This body joins a breakaway welding torch to its mount. Datum: torch axis; z = 0 on top; x away from the mount. A 33.8 mm piston slides inside under a 500 N spring, 860 N after 5 mm of lift. Top cap: six M3 on 41 mm at ±50, ±90, ±130°. Its key's ear, 9.9 wide and 6 deep, ends at x = −21.7 and carries 20 N m. Bottom ring, 52 mm, z = −65, on 45 mm: six M3 36° either side of 0, 120, 240°; 3 mm dowels at ±60°. Three 11 mm arms on 35 mm, round a 31 mm hub, tops at z = −56, lift 5 mm above it, tilt 8° or turn 3°. Mount, x = −31: four M4 at y ±15.5, z −12 and −36; 4 mm dowels at y ±13, z −24. An M8 switch at x = 22.5 reaches z = −23.5, above the piston's 3 mm pin, which lies at z = −31 and ends at x = 24.8. 400 yearly.

Features on four sides have to agree with one bore, so I mill the body from a 6061-T6 block in four set-ups. The bore is 34 mm, which leaves the piston 0.2 mm of play. Round it the body is 48 mm, a 7 mm wall, and the cap's M3 threads sit in its middle. At 860 N each of the six carries 143 N.

Below, the body widens to 52 mm to match the ring. A pocket with three lobes gives the arms 1.3 mm all round and leaves a 1.7 mm wall at the lobes. The ear's notch is 10 mm wide and 6.2 mm deep; 20 N m puts about 1 kN on its flank.

Toward the mount stands a pad 42 x 40 mm. Opposite, a flat at x = 20.5 opens a 9 mm window for setting the switch, with four M3 threads for a cover. Under the window a 4 mm slot guides the piston's pin, so it stays below the plunger.

The model, in CadQuery:

```python
"""Torch holder. The origin lies on the torch's axis, 107 above the holder's top: the brief's z = 0 is z = -107 here."""

import math
import cadquery as cq

LEAD_IN = 0.5
DOWEL = {3: (8, 5), 4: (10, 6), 5: (12, 7)}
PITCH = {2.5: 0.45, 3: 0.5, 4: 0.7, 5: 0.8, 6: 1}


def circle_of(pcd, count, start=0):
    return [(pcd / 2 * math.cos(a), pcd / 2 * math.sin(a)) for a in (math.radians(start + 360 * k / count) for k in range(count))]


def grid_of(xs, ys):
    return [(x, y) for x in xs for y in ys]


PAD_DOWELS = grid_of((-13, 13), (-131,))
HOLDER_D = 48
HOLDER_TOP = -107
HOLDER_LOW = -172
HOLDER_PAD = 31
PAD_W = 42
PAD_TOP = -112
PAD_LOW = -152
PAD_SCREWS, PAD_WAIST, WAIST_L, WAIST_DEEP = grid_of((-15.5, 15.5), (-119, -143)), 35, 13, 15
HOLDER_RIB = (29, 28)
COVER_X = 20.5
COVER_TOP = -116
COVER_SCREWS = grid_of((-10.5, 10.5), (-121, -147))
FLUTE_R, FLUTE_DEEP, FLUTE_AT = 6.5, 1.5, 70  # a flute down each side, between two screws of the cap
HOLDER_BORE, HOLDER_SKIRT, ROCKER_ROOM, ROOM_TOP, LOBE_D = 34, 52, 38, -155, 13.6
BALLS = circle_of(35, 3)
SEAT_SCREWS, SEAT_DOWELS = [circle_of(45, 1, lobe + k)[0] for lobe in (0, 120, 240) for k in (-36, 36)], [circle_of(45, 1, k)[0] for k in (-60, 60)]
SHOCK_LIFT = 5
SWITCH_X = 22.5
PLUNGER_STROKE = 6
FLAG_AT, FLAG, FLAG_SLOT, SWITCH_WAY, WINDOW_DEEP = -138, (3, 10), 4, 9, 6
TORCH_CAP_SCREWS = [circle_of(41, 1, side + k)[0] for side in (-90, 90) for k in (-40, 0, 40)]
PIN_KEY_T = 6
KEY_EAR_W = 10
KEY_EAR_END = 22

PAD_MIDDLE = PAD_DOWELS[0][1]
PLUNGER_AT = FLAG_AT + FLAG[0] / 2
SWITCH_LOW, EAR_DEEP, WAY_DEEP = PLUNGER_AT + PLUNGER_STROKE, PIN_KEY_T + 0.2, HOLDER_TOP - COVER_TOP + 4

# faces that carry holes; z points out of each
TOP_FACE = cq.Plane((0, 0, HOLDER_TOP), (1, 0, 0), (0, 0, 1))
LOW_FACE = cq.Plane((0, 0, HOLDER_LOW), (1, 0, 0), (0, 0, -1))
PAD_FACE = cq.Plane((-HOLDER_PAD, 0, 0), (0, -1, 0), (-1, 0, 0))
COVER_FACE = cq.Plane((COVER_X, 0, 0), (0, 1, 0), (1, 0, 0))


def stepped(face, spots, d, depth, drill, drill_depth):
    """The room of holes that are drilled deeper than they are finished."""
    one = (
        cq.Workplane("XZ")
        .polyline([
            (0, 0), (d / 2, 0), (d / 2, -depth), (drill / 2, -depth),
            (drill / 2, -drill_depth), (0, -drill_depth - 0.18 * drill),
        ])
        .close()
        .revolve(360, (0, 0), (0, 1))
        .val()
    )
    return cq.Workplane(face).pushPoints(spots).eachpoint(lambda loc: one.moved(loc), useLocalCoordinates=True)


def tapped(face, spots, d, depth):
    """Threads are plain, at their major diameter."""
    return stepped(face, spots, d, depth, d - PITCH[d], depth + 3.5 * PITCH[d])


def pressed(face, spots, d):
    """The holes in which dowels are fast."""
    depth = DOWEL[d][1]
    return stepped(face, spots, d, depth, d - 0.2, depth + 1.5)


def edges_at(body, d):
    """The upright edges that lie on a diameter."""
    return body.edges("|Z").filter(lambda e: abs(math.hypot(e.Center().x, e.Center().y) - d / 2) < 1e-3)


def holder_body(low, high, pad):
    base = cq.Workplane("XY", origin=(0, 0, low))
    height = high - low
    body = base.circle(HOLDER_D / 2).extrude(height)
    rib = base.box(*HOLDER_RIB, height, centered=(False, True, False)).edges("|Z").fillet(1.5)
    body = body.union(rib)
    if pad:
        block = (
            cq.Workplane("XY", origin=(-HOLDER_PAD, 0, low))
            .box(HOLDER_PAD, PAD_W, height, centered=(False, True, False))
            .edges("|Z").fillet(1.5)
        )
        body = body.union(block)
    body = edges_at(body, HOLDER_D).fillet(6.5)
    flutes = [circle_of(HOLDER_D + 2 * (FLUTE_R - FLUTE_DEEP), 1, side * FLUTE_AT)[0] for side in (-1, 1)]
    return body.cut(cq.Workplane("XY", origin=(0, 0, low)).pushPoints(flutes).circle(FLUTE_R).extrude(height))


def rocker_room():
    """The pocket: a round room for the hub, with a lobe for each arm."""
    height = ROOM_TOP - HOLDER_LOW
    lobes = cq.Workplane("XY", origin=(0, 0, HOLDER_LOW)).pushPoints(BALLS).circle(LOBE_D / 2).extrude(height)
    room = cq.Workplane("XY", origin=(0, 0, HOLDER_LOW)).circle(ROCKER_ROOM / 2).extrude(height).union(lobes)
    return edges_at(room, ROCKER_ROOM).fillet(1)


def pad_waists():
    return (
        cq.Workplane("YZ", origin=(-HOLDER_PAD, 0, PAD_MIDDLE))
        .pushPoints([(side * (PAD_WAIST / 2 + 6), 0) for side in (-1, 1)])
        .rect(12, WAIST_L)
        .extrude(WAIST_DEEP)
        .edges("|X").fillet(4.2)
    )


def switch_window():
    """Room for the switch and for setting it."""
    low = SWITCH_LOW - 3
    return (
        cq.Workplane("YZ", origin=(COVER_X, 0, (COVER_TOP + low) / 2))
        .rect(SWITCH_WAY, COVER_TOP - low)
        .extrude(-WINDOW_DEEP)
        .edges("|X").fillet(2.7)
    )


def flag_slot():
    """It guides the piston's pin under the plunger."""
    return (
        cq.Workplane("YZ", origin=(COVER_X, 0, FLAG_AT + SHOCK_LIFT))
        .slot2D(2 * SHOCK_LIFT + 2 + FLAG_SLOT, FLAG_SLOT, 90)
        .extrude(-WINDOW_DEEP)
    )


def switch_way():
    """It is open to the bore, so that the piston goes in with its pin."""
    return (
        cq.Workplane("XY", origin=(SWITCH_X - 5, 0, HOLDER_TOP))
        .slot2D(10 + SWITCH_WAY, SWITCH_WAY)
        .extrude(-WAY_DEEP)
    )


def ear_notch():
    return (
        cq.Workplane("XY", origin=(6 - KEY_EAR_END, 0, HOLDER_TOP))
        .rect(12, KEY_EAR_W)
        .extrude(-EAR_DEEP)
        .edges("|Z").fillet(1.6)
    )


def holder_seat():
    """The room of the bore, with a lead-in."""
    r, depth = HOLDER_BORE / 2, HOLDER_TOP - ROOM_TOP + 1
    return (
        cq.Workplane("XZ", origin=(0, 0, HOLDER_TOP))
        .polyline([(0, 1), (r + LEAD_IN, 1), (r + LEAD_IN, 0), (r, -LEAD_IN), (r, -depth), (0, -depth)])
        .close()
        .revolve(360, (0, 0), (0, 1))
    )


holder = (
    cq.Workplane("XY", origin=(0, 0, HOLDER_LOW))
    .circle(HOLDER_SKIRT / 2)
    .extrude(PAD_LOW - HOLDER_LOW)
    .union(holder_body(PAD_LOW, PAD_TOP, pad=True))
    .union(holder_body(PAD_TOP, HOLDER_TOP, pad=False))
    .cut(rocker_room())
)

# seat of the cover
holder = holder.cut(
    cq.Workplane("XY", origin=(COVER_X, 0, PAD_LOW))
    .box(20, HOLDER_D, COVER_TOP - PAD_LOW, centered=(False, True, False))
)

holder = (
    holder
    .cut(switch_window())
    .cut(flag_slot())
    .cut(switch_way())
    .cut(ear_notch())
    .cut(pad_waists())
    .cut(holder_seat())
)

holder = (
    holder
    .cut(tapped(TOP_FACE, TORCH_CAP_SCREWS, 3, 12))
    .cut(tapped(PAD_FACE, PAD_SCREWS, 4, 7))
    .cut(pressed(PAD_FACE, PAD_DOWELS, 4))
    .cut(cq.Workplane(COVER_FACE).pushPoints(COVER_SCREWS).circle(3 / 2).extrude(-9))
    .cut(tapped(LOW_FACE, SEAT_SCREWS, 3, 8))
    .cut(pressed(LOW_FACE, SEAT_DOWELS, 3))
)

result = holder
```
